This part carries a counter-mounted hand pump, joins it to its suction pipe and forms the seat of its lower valve; 4,000 are needed a year. Heights are from the counter. The pipe's axis is vertical, 74 mm behind the counter's edge, and the pipe has a 1-1/4 NPT male end. Above, a barrel's 92.5 mm spigot ends at 136.2 mm and squeezes a 92 mm disc, 4 mm thick, to 3.2 mm; the disc's middle is a 46 mm flap on a 40 mm hinge at the back, closing the water's way up. Two 3/8-16 bolts, 68 mm left and right of the axis, reach down to 113.5 mm and pull 4.2 kN each. The lever can tip the pump with 34 N m, the water carries sand, and the foot may cover 260 × 220 mm.

The shape has to carry pipe, valve and bolt pull in one piece, so I cast it in grey iron as a hollow stand with a 5 mm skin and windows. The D-shaped foot is 234 × 191 mm, with four screw holes against tipping.

The lathe cuts a 93 mm recess, 5 mm deep, which centres disc and spigot with 0.25 mm round the spigot. Its floor at 133 mm leaves the disc its 3.2 mm. A seat 5 mm wide surrounds the 32 mm port. Outside it a 4 mm gutter collects sand, broken by a 40 mm land that backs the hinge.

The bolts pull about 22 mm outside the disc and so bend the deck. Each enters a lug tapped through 22 mm, and a 16 mm gusset ties each lug to the shoulder of the pipe socket. The tapered thread is 19 mm long. Paint keeps off rust.

The part in CadQuery (millimetres):

```python
"""Base."""

import cadquery as cq
from math import radians, sin, tan

IN = 25.4
DRAFT, STOCK = 2, 2  # of the sand castings: degrees, and mm on a machined face
SLOPE = tan(radians(DRAFT))
BOLT = 3 / 8 * IN
BASE_H, BASE_WALL, DECK_T, SHOULDER_R, CORNER_R = 138, 5, 10, 11, 35
FOOT_R, FOOT_EDGE, FOOT_T, FOOT_BLEND = 117, 4, 7, 10
CONE_R0, CONE_R1, FRONT_Y0, FRONT_Y1 = 90, 64, 74, 60
FOOT_HOLE, FOOT_HOLES = 8, [(side * x, y) for side in (1, -1) for x, y in ((89, -59), (68, 79))]
SILL, LINTEL, WINDOW_R, WINDOW_HALF = 9, 118, 22, 35.5
LEG_AT, LEG_HALF, RIB_T, RIB_R0, RIB_R1, RIB_Z = 48, 8, 6, 66, 52, 16  # the far leg and window mirror the near ones
BOLT_X, EAR_R, LUG_H = 68, 11, 22
WEB_T, WEB_H, WEB_X0, WEB_X1, WEB_EDGE = 16, 20, 30, 61, 3  # gussets under the deck take the pull of the base bolts
SOCKET_R, SOCKET_Z0, MOUTH_R, MOUTH_Z = 35, 72, 30, 55
NECK_R, SOCKET_Z1, PORT = 22, 95, 32
NPT_PITCH, NPT_TAPER, NPT_L = IN / 11.5, 1 / 16, 19  # 1-1/4 NPT taper thread to ASME B1.20.1
NPT_E1, NPT_H = 40.218, 0.8 * NPT_PITCH  # pitch diameter at the mouth, and full depth; drawn plain on its pitch cone
NPT_D = NPT_E1 + NPT_H
NPT_CORE_D, NPT_ROOM_D, NPT_ROOM_L = 33, 58, 14  # cored hole, and the room behind the thread
RECESS_D, RECESS, RECESS_CHAMFER = 93, 5, 0.5  # centres the flap leather and the body's spigot
FLAP_SEAT_R, GUTTER_R, GUTTER = 21, 37, 4  # sand settles in the gutter round the flap's seat; a land under the hinge breaks it
FLAP_Z = BASE_H - RECESS
HINGE_W = 40


def outline(*corners):
    """A face through corners (u, v) or (u, v, radius)."""
    points = [c[:2] for c in corners]
    face = cq.Sketch().polygon([*points, points[0]])
    for u, v, radius in (c for c in corners if len(c) > 2):
        face = face.reset().vertices(cq.selectors.NearestToPointSelector((u, v, 0))).fillet(radius)
    return face.reset()


def turned(*corners):
    """A solid of revolution about Z through corners (r, z) or (r, z, radius)."""
    return cq.Workplane("XZ").placeSketch(outline(*corners)).revolve(360, (0, 0, 0), (0, 1, 0))


def prism(plane, start, end, *corners):
    """Corners on a plane, extruded from start to end along its normal."""
    return cq.Workplane(plane).workplane(offset=start).placeSketch(outline(*corners)).extrude(end - start)


def about_z(part, angle):
    return part.rotate((0, 0, 0), (0, 0, 1), angle)


def cone_r(z):
    return CONE_R0 + (CONE_R1 - CONE_R0) * z / BASE_H


def front(wall=0):
    """All that lies before the flat front, a wall inside the base's skin."""
    lean, far = FRONT_Y0 - FRONT_Y1, 2 * FOOT_R
    return prism("YZ", -far, far, (-far, -BASE_H), (wall - FRONT_Y0 - lean, -BASE_H),
                 (wall - FRONT_Y1 + lean, 2 * BASE_H), (-far, 2 * BASE_H))


def stand(z0, z1, wall, shoulder):
    """A cone with a flat front and round corners, a wall inside the base's skin."""
    cone = about_z(turned((0, z0), (cone_r(z0) - wall, z0), (cone_r(z1) - wall, z1), (0, z1)), 90)
    cone = cone.cut(front(wall))
    cone = cone.faces("<Y").edges("not %LINE").fillet(CORNER_R - wall)
    return cone.faces(">Z").edges().fillet(shoulder)


def lugs():
    """The two bolt lugs, which widen downward by the draft."""
    grow = LUG_H * SLOPE
    r, root = EAR_R + grow, BOLT_X - 22 - grow
    lug = (
        cq.Workplane("XY", origin=((root + r + BOLT_X) / 2, 0, BASE_H - LUG_H))
        .slot2D(BOLT_X - root + r, 2 * r)
        .extrude(LUG_H + STOCK, taper=DRAFT)
        .faces("<Z").edges().fillet(4)
    )
    return lug.union(about_z(lug, 180))


def base_outside():
    """The stand as cast, still solid, with its foot and lugs."""
    base = stand(0, BASE_H + STOCK, 0, SHOULDER_R).union(
        turned((0, -STOCK), (FOOT_R, -STOCK), (FOOT_R - 0.5, FOOT_T, FOOT_EDGE), (0, FOOT_T)))
    reach = CONE_R0 + FOOT_BLEND  # takes in the stand's outline on the foot, but not the foot's rim
    root = cq.selectors.BoxSelector((-reach, -reach, FOOT_T - 1), (reach, reach, FOOT_T + 1), boundingbox=True)
    return base.edges(root).fillet(FOOT_BLEND).cut(front()).union(lugs())


def window(centre, half):
    """One window of the stand, along its own radius."""
    w0, w1 = (cone_r(z) * sin(radians(half)) for z in (SILL, LINTEL))
    corners = (-w0, SILL), (w0, SILL), (w1, LINTEL), (-w1, LINTEL)
    return about_z(prism("YZ", 35, 125, *[(*c, WINDOW_R) for c in corners]), centre)


def pipe_boss():
    """The wall under the gutter, the neck that hangs from it, and the stepped socket for the pipe."""
    under, end = FLAP_Z - GUTTER - BASE_WALL, MOUTH_Z - STOCK
    return turned((0, end), (MOUTH_R, end), (MOUTH_R + 1, SOCKET_Z0 - 1, 2.5), (SOCKET_R, SOCKET_Z0, 1.5), (SOCKET_R, SOCKET_Z1, 4),
                  (NECK_R, SOCKET_Z1 + 8, 4), (NECK_R, under, 4), (GUTTER_R + 1, under, 4), (GUTTER_R + 9, FLAP_Z - 2), (0, FLAP_Z - 2))


def web():
    """The gussets that tie both lugs to the shoulder of the pipe socket."""
    side = [(WEB_X0, SOCKET_Z1), (WEB_X1, BASE_H - WEB_H), (WEB_X1, BASE_H)]
    plate = prism("XZ", -WEB_T / 2, WEB_T / 2, *side, *[(-x, z) for x, z in side[::-1]])
    return plate.edges("not (|X or |Y or |Z)").fillet(WEB_EDGE)


def base_hollow():
    """The room under the deck and the three windows, less the ribs, the lugs and the pipe boss."""
    side = LEG_AT - LEG_HALF - WINDOW_HALF
    rib = prism("XZ", -RIB_T / 2, RIB_T / 2, (CONE_R0 - 2, -1), (RIB_R0, RIB_Z, 25), (RIB_R1, BASE_H), (CONE_R1 - 2, BASE_H))
    ribs = cq.Workplane("XY").add(web())
    for at in (LEG_AT, 180 - LEG_AT):
        ribs = ribs.add(about_z(rib, at))
    ribs = ribs.add(lugs())
    windows = [window(side, WINDOW_HALF), window(180 - side, WINDOW_HALF), window(90, 90 - LEG_AT - LEG_HALF)]
    inside = stand(-STOCK - 1, BASE_H - DECK_T - 1, BASE_WALL + 3, 5)

    room = stand(-STOCK, BASE_H - DECK_T, BASE_WALL, 5).cut(about_z(pipe_boss(), 90))
    own_edges = cq.Compound.makeCompound(room.edges().vals() + ribs.edges().vals())

    def is_joint(edge):
        """Whether an edge arose where the ribs and lugs meet the room or each other."""
        points = [cq.Vertex.makeVertex(*edge.positionAt(t).toTuple()) for t in (0.3, 0.6)]
        return any(p.distance(own_edges) > 1e-3 for p in points)

    room = room.cut(ribs).edges().filter(is_joint).fillet(2.5)
    for w in windows:
        room = room.union(w.cut(inside).cut(lugs()))
    return room


def waterway():
    """The cored passage from the pipe's socket to the flap's seat."""
    z0, z1 = MOUTH_Z + NPT_L, MOUTH_Z + NPT_L + NPT_ROOM_L
    return turned((0, MOUTH_Z - STOCK), (NPT_CORE_D / 2, MOUTH_Z - STOCK), (NPT_CORE_D / 2, z0), (NPT_ROOM_D / 2, z0, 4), (NPT_ROOM_D / 2, z1, 6),
                  (PORT / 2, z1 + 9), (PORT / 2, BASE_H + STOCK), (0, BASE_H + STOCK))


def horseshoe(inner, outer, corner):
    """A ring, broken where the flap's hinge lies."""
    return (
        cq.Sketch()
        .circle(outer)
        .circle(inner, mode="s")
        .push([(0, outer)])
        .rect(HINGE_W, 2 * outer, mode="s")
        .reset()
        .clean()
        .vertices(cq.selectors.BoxSelector((-outer, 1, -1), (outer, outer, 1)))
        .fillet(corner)
        .reset()
    )


def gutter():
    return (
        cq.Workplane("XY", origin=(0, 0, FLAP_Z - GUTTER))
        .placeSketch(horseshoe(FLAP_SEAT_R, GUTTER_R, 4))
        .extrude(GUTTER + RECESS + STOCK, taper=-DRAFT)
        .faces("<Z").edges().fillet(3)
    )


r = RECESS_D / 2
base = base_outside().cut(base_hollow()).cut(waterway()).cut(gutter())
base = base.intersect(cq.Workplane("XY").box(3 * FOOT_R, 3 * FOOT_R, BASE_H, centered=(True, True, False)))

# the pipe's socket: its face, the thread and the thread's lead-in
base = (
    base
    .cut(cq.Workplane("XY", origin=(0, 0, MOUTH_Z - STOCK)).circle(SOCKET_R).extrude(STOCK))
    .cut(turned((0, MOUTH_Z), (NPT_E1 / 2, MOUTH_Z), ((NPT_E1 - NPT_TAPER * NPT_L) / 2, MOUTH_Z + NPT_L), (0, MOUTH_Z + NPT_L)))
    .cut(turned((0, MOUTH_Z), (NPT_D / 2, MOUTH_Z), (NPT_D / 2 - NPT_H, MOUTH_Z + NPT_H), (0, MOUTH_Z + NPT_H)))
)

# the recess in the deck
base = base.cut(turned((0, FLAP_Z), (r, FLAP_Z), (r, BASE_H - RECESS_CHAMFER), (r + RECESS_CHAMFER, BASE_H), (0, BASE_H)))

# bolt holes of the deck and the foot
base = base.cut(
    cq.Workplane("XY", origin=(0, 0, BASE_H))
    .pushPoints([(-BOLT_X, 0), (BOLT_X, 0)])
    .circle(BOLT / 2)
    .extrude(-(LUG_H + 6))
)
base = base.cut(cq.Workplane("XY").pushPoints(FOOT_HOLES).circle(FOOT_HOLE / 2).extrude(2 * FOOT_T))

result = base
```
